A toothed wheel drives each rubber track of a slow, heavy robot.

- Track: steel cords 8 mm outside the belt's inner face, drive pockets every 60 mm. Each pocket is 15 mm wide, 26 mm long and 8 mm deep, between steel bars.
- Two rows of guide lugs on the belt leave a 17 mm lane for the wheel.
- Nine pockets must pass in each turn.
- Hub: a 50 mm spigot and a flange 100 mm across, with six M8 threads on a 76 mm circle.
- Torque: 88 N m continuous, 220 N m peak, both directions.
- Grit, mud and water, without lubrication. It should be replaceable without a new hub.
- 60 a year.

Nine 60 mm pitches must fit round the cord line: 9 × 60 / 2π = 86 mm radius. The belt therefore sits on a disc of 86 − 8 = 78 mm radius. The lane is 17 mm and the pocket 15 mm wide, so 12.7 mm plate fits both with play, and the whole wheel can be one flat laser-cut piece.

The teeth stand 7.5 mm high, half a millimetre short of the pocket's floor. They taper from about 20 to 14 mm in a 26 mm pocket, so they enter freely when mud shifts the pitch. If one tooth takes the whole peak, 220 / 0.086 = 2.6 kN at its tip, its root sees about 24 MPa. Wear decides instead, so the steel is C45 hardened to 45 HRC.

A 50.4 mm bore drops over the spigot, and six 9 mm holes take the screws. Nine 16 mm holes lighten the disc by about 180 g.

The part in OpenSCAD (millimetres):

```openscad
// Sprocket.

$fn = 192;

T13 = 12.7;
CLEAR_8 = 9;

function polar(r, angle) = [r * cos(angle), r * sin(angle)];

function ring(r, count, start = 0) =
    [for (k = [0 : count - 1]) polar(r, start + 360 * k / count)];

SPROCKET_R = 78;
SPROCKET_TEETH = 9;
SPROCKET_SCREWS = ring(38, 6, 30);

module tooth() {
    offset(r = 3) offset(delta = -3)
        polygon([
            [SPROCKET_R - 6, -12],
            [SPROCKET_R + 7.5, -7],
            [SPROCKET_R + 7.5, 7],
            [SPROCKET_R - 6, 12]
        ]);
}

module drill(points, d) {
    for (p = points)
        translate(p) circle(d = d);
}

linear_extrude(T13)
    difference() {
        union() {
            circle(SPROCKET_R);
            for (k = [0 : SPROCKET_TEETH - 1])
                rotate(180 + 360 * k / SPROCKET_TEETH) tooth();
        }
        circle(d = 50.4);
        drill(SPROCKET_SCREWS, CLEAR_8);
        drill(ring(62, SPROCKET_TEETH, 180), 16);
    }
```
